Behind a drone dock's service door is a steel box with the mains breaker. A technician must be able to switch it without touching live terminals.

Datum: centre of the box's rear face, x to the right, y up, in mm.

- Breaker and surge protector: together 72 wide and 82 high, centred at x -10. Their bodies stand 49.5 off the face; their fronts, 45 high, stand 18 to 22 further and must stay reachable.
- Two push buttons and one data port, each for a 16 mm hole, beside them.
- Fixing: M4 nuts in the face at x -63 and 85, y ±40.
- Wires come round from above and below.
- It must come out through a window 167 × 108, centred at x 11, y -0.5.
- Any metal within reach must be earthed.
- 100 a year.

The window decides the size. A hat section folded from 1.5 mm DC01 is 162 mm wide over its feet and 104 mm high, so it passes straight out through 167 × 108. Steel lets a stud for the earth wire be welded on; a plastic moulding would need a tool for 100 parts a year.

The section is 52 mm deep. Inside that is 50.5 mm, 1 mm more than the devices' bodies. A 74 × 46 mm opening lets their fronts through with 1 mm at each side and 0.5 mm above and below. The raised part is 132 mm wide, which leaves room to the right for three 16.2 mm holes in a column, 30 mm apart.

The 15 mm feet carry the four 4.5 mm screw holes. Both ends stay open for the wires, so access by a finger there has to be tested.

CAD program (OpenSCAD, mm):

```openscad
// Service cover. Hides the live terminals; breaker, surge protector, lid buttons and service port come through.

$fn = 96;
eps = 0.1;

STEEL = 1.5;
CLEAR_4 = 4.5;  // clearance holes
PANEL_HOLE = 16.2;
DOORWAY = [211, 133];
DOORWAY_AT = [195.5, 103.5];
DOOR_GAP = 2;
DOOR_SIZE = [DOORWAY[0] - 2 * DOOR_GAP, DOORWAY[1] - DOOR_GAP - 1];
DOOR_AT = [DOORWAY_AT[0], DOORWAY_AT[1] - DOORWAY[1] / 2 + 1 + DOOR_SIZE[1] / 2];
HEEL_ROOM = 4;
WINDOW_AT = [204.5, DOOR_AT[1]];
SERVICE_X = DOORWAY_AT[0] - HEEL_ROOM / 2;
COVER = [132, 104, 52];  // cover behind the door
COVER_FOOT = 15;
COVER_SCREWS = [148, 80];
COVER_X = WINDOW_AT[0] - SERVICE_X;
BREAKER_X = -10;
PANEL_BUTTONS = [[46, 30], [46, 0]];
PORT_AT = [46, -30];

half = COVER[0] / 2;
high = COVER[2];

// Space under the sheet, drawn in by one thickness, with the bends' centres on its outline.
module core() {
    offset(r = -3 * STEEL) offset(delta = 2 * STEEL) {
        translate([STEEL - half, -20])
            square([2 * (half - STEEL), 20 + high - STEEL]);
        translate([-half - COVER_FOOT - 20, -20])
            square([2 * (half + COVER_FOOT + 20), 20]);
    }
}

// Section of the folded sheet: bends have radius STEEL inside and 2 * STEEL outside.
module folded() {
    intersection() {
        difference() {
            offset(r = 2 * STEEL) core();
            offset(r = STEEL) core();
        }
        translate([-half - COVER_FOOT, -1])
            square([2 * (half + COVER_FOOT), high + 2]);
    }
}

module block(x0, x1, y0, y1, z0, z1) {
    translate([x0, y0, z0])
        cube([x1 - x0, y1 - y0, z1 - z0]);
}

// Cutters along z, from a to b.
module holes(centres, d, a, b) {
    for (c = centres)
        translate([c[0], c[1], a - eps])
            cylinder(d = d, h = b - a + 2 * eps);
}

function grid(centre, size) =
    [for (i = [-1, 1], j = [-1, 1]) [centre[0] + i * size[0] / 2, centre[1] + j * size[1] / 2]];

COVER_HOLES = grid([COVER_X, 0], COVER_SCREWS);

difference() {
    translate([COVER_X, 0, 0])
        rotate([90, 0, 0])
            linear_extrude(height = COVER[1], center = true)
                folded();
    holes(COVER_HOLES, CLEAR_4, 0, STEEL);
    block(BREAKER_X - 37, BREAKER_X + 37, -23, 23, high - STEEL - eps, high + eps);
    holes(concat(PANEL_BUTTONS, [PORT_AT]), PANEL_HOLE, high - STEEL, high);
}
```
